The paper roll of a coolant filter lies in a sheet-metal box that is open at the top. Design a loose lid for it, which the operator lifts off to change the roll.

- The box measures 620 x 255 mm outside, and its rim is level all round.
- A new roll is 160 mm in diameter and 600 mm long. Its top lies 25 mm below the rim.
- The lid must not slide off when it is knocked, and must come away upward without tools.
- The operator stands at one of the 255 mm sides. A bought recessed pull serves as the grip: it snaps into an opening of 100 x 30 mm in 2 mm sheet and reaches 20 mm below the outer face.
- Somebody may lean on the lid with 100 N.
- Coolant may splash it from outside.
- Yearly need: 40.

A shallow pan does this without hinge or screws: the flat sheet rests on the rim, and a lip on all four edges keeps it in place. The pan is 628 x 263 mm outside, so the lips clear the box by 2 mm on every side and the lid lifts off freely. They reach 14 mm below the rim.

It is laser-cut from 2 mm S235, the thickness that the pull snaps into, then folded and powder coated. Small notches at the corners keep the four bends apart, so no corner needs welding. Under 100 N in the middle the sheet sags about 0.0165 x 100 x 255² / 154,000 = 0.7 mm.

The pull's opening runs parallel to the short sides, with its middle 89 mm from the operator's end. Lifting there tips up a lid of about 3 kg with some 17 N. The pull reaches 18 mm below the rim and so clears a new roll by 7 mm.

The part in CadQuery (millimetres):

```python
"""Paper lid."""

import cadquery as cq

SHEET = 2
PULL_L = 100
PULL_W = 30
FILTER_W = 620
LID_LIP = 16
FILTER_STEPS = [(855, 0), (855, 350), (600, 350), (600, 295), (285, 295), (285, 189)]


def folded(width, length, depth, t):
    """A sheet along Y with both sides folded down to z = 0, with inside radii of one thickness."""
    outside = (
        cq.Workplane("XY")
        .box(width, length, depth, centered=(True, True, False))
        .edges("|Y and >Z")
        .fillet(2 * t)
    )
    inside = (
        cq.Workplane("XY")
        .box(width - 2 * t, length, depth - t, centered=(True, True, False))
        .edges("|Y and >Z")
        .fillet(t)
    )
    return outside.cut(inside)


def pan(width, height, depth, t=SHEET):
    """A sheet with four edges folded down to z = 0."""
    sides = folded(width, height - 4 * t, depth, t)
    ends = folded(height, width - 4 * t, depth, t).rotate((0, 0, 0), (0, 0, 1), 90)
    return sides.union(ends)


FILTER_PULL = (-225, -38, LID_LIP)

pull_cutout = (
    cq.Workplane("XY", origin=FILTER_PULL)
    .rect(PULL_W, PULL_L)
    .extrude(-SHEET)
    .edges("|Z")
    .fillet(3)
)

result = pan(
    FILTER_W + 4 * SHEET,
    FILTER_STEPS[1][0] - FILTER_STEPS[2][0] + 4 * SHEET,
    LID_LIP,
).cut(pull_cutout)
```
